In a battery bay for three AA cells, this plate joins two neighbouring cells at one end, plus to minus; there are two per toy, so 200,000 a year. Measure from the bay's end wall and its roof, in mm. The cells' axes are 14.8 apart and 7.6 below the roof. The wall has guides 25 apart that reach 7.4 down from the roof; their lips cover the plate's edges, 0.5 off the wall, and stand 1.6 into the bay, in front of the cells' ends. The plate's back stands 0.15 off the wall. Midway between the cells a 2.2 wide slot, which reaches 1.1 from the wall, goes up through the 1.5 thick roof and can be reached from above. A plus button may be only 1 high. On the minus side a spring of 3.8 inside diameter is soldered on. The current is 0.55 A, briefly 1.2, in damp air.

A pressed plate of mild steel, 0.3 mm thick and nickelled, carries 1.2 A easily, solders well and resists damp. At 200,000 a year a die pays for itself.

The plate is 24.8 mm wide, so it slides up between the guides with 0.1 mm to spare at each side. An ear 1.8 mm wide passes the slot in the roof and is bent over on top, which keeps the plate from dropping out when the cells are changed.

Two dimples face the cells, each 0.7 mm high. Without them a 1 mm button would let the cell's shoulder come to 1.45 mm from the wall, where it would meet the 1.6 mm lips before the button touched. With them it stops at 2.15. At its foot a dimple is 3.6 mm across, so the other one centres the spring for soldering. The corners are rounded by 0.3 mm.

The part in FreeCAD (millimetres):

```python
"""Bridge contact, drawn as fitted, with its ear bent over; it is pressed with the ear straight.

x runs across from midway between the cells, y up from the plate's lower edge (the bay's roof is at y = 11.4),
and z from the plate's back into the bay (the end wall is at z = -0.15).
DECK (the roof's upper face), BAY_ROOF, CELL_Z and PLATE_LOW are heights above the ground on which the toy stands.
"""

import FreeCAD as App
import Part
from FreeCAD import Vector

DECK = 26.5
BAY_ROOF = 25
CELL_PITCH = 14.8
CELL_Z = 17.4
PLATE_T = 0.3
PLATE_W = 10
PLATE_LOW = 13.6
PLATE_CORNER = 0.3
DIMPLE_D, DIMPLE_H = 2.2, 0.7  # reaches the lowest button (1 high) past the guides' lips, and centres a spring
EAR_W, EAR_REACH, EAR_BEND = 1.8, 2.4, 0.3  # bent over the bay's roof


def flipped(points):
    return [(-p[0], *p[1:]) for p in points]


def both(half):
    """A whole outline from its +x half."""
    return list(half) + flipped([p for p in half[::-1] if p[0]])


def pair(x, y):
    return [(x, y), (-x, y)]


def level(outline, z):
    return [Vector(x, y, z) for x, y in outline]


BRIDGE_W = CELL_PITCH + PLATE_W
EAR_TOP = DECK - EAR_BEND - PLATE_LOW  # where the ear's bend starts

# the flat plate, up to the ear's bend
half, high = BRIDGE_W / 2, BAY_ROOF - PLATE_LOW
outline = level(both([(half, 0), (half, high), (EAR_W / 2, high), (EAR_W / 2, EAR_TOP)]), 0)
plate = Part.Face(Part.makePolygon(outline + outline[:1])).extrude(Vector(0, 0, PLATE_T))
corners = [e for e in plate.Edges
           if abs(e.CenterOfMass.z - PLATE_T / 2) < 1e-6 and e.CenterOfMass.y < EAR_TOP - 1e-6]
plate = plate.makeFillet(PLATE_CORNER, corners)

# the ear's bend
root = Part.makePolygon([Vector(x, EAR_TOP, z) for x, z in (
    (-EAR_W / 2, 0), (EAR_W / 2, 0), (EAR_W / 2, PLATE_T), (-EAR_W / 2, PLATE_T), (-EAR_W / 2, 0))])
bend = Part.Face(root).revolve(Vector(0, EAR_TOP, PLATE_T + EAR_BEND), Vector(1, 0, 0), 90)

# the ear's straight end, over the roof
straight = Part.makeBox(EAR_W, PLATE_T, EAR_REACH, Vector(-EAR_W / 2, EAR_TOP + EAR_BEND, PLATE_T + EAR_BEND))
tip = PLATE_T + EAR_BEND + EAR_REACH
corners = [e for e in straight.Edges
           if abs(e.CenterOfMass.z - tip) < 1e-6 and abs(abs(e.CenterOfMass.x) - EAR_W / 2) < 1e-6]
straight = straight.makeFillet(PLATE_CORNER, corners)

plate = plate.multiFuse([bend, straight])

# dimples, raised on the front and hollow at the back
dimples = pair(CELL_PITCH / 2, CELL_Z - PLATE_LOW)
for p in level(dimples, PLATE_T):
    plate = plate.fuse(Part.makeCone(DIMPLE_D / 2 + DIMPLE_H, DIMPLE_D / 2, DIMPLE_H, p))
for p in level(dimples, 0):
    plate = plate.cut(Part.makeCone(DIMPLE_D / 2 + DIMPLE_H, DIMPLE_D / 2, DIMPLE_H, p))

result = plate.removeSplitter()
Part.show(result)
```
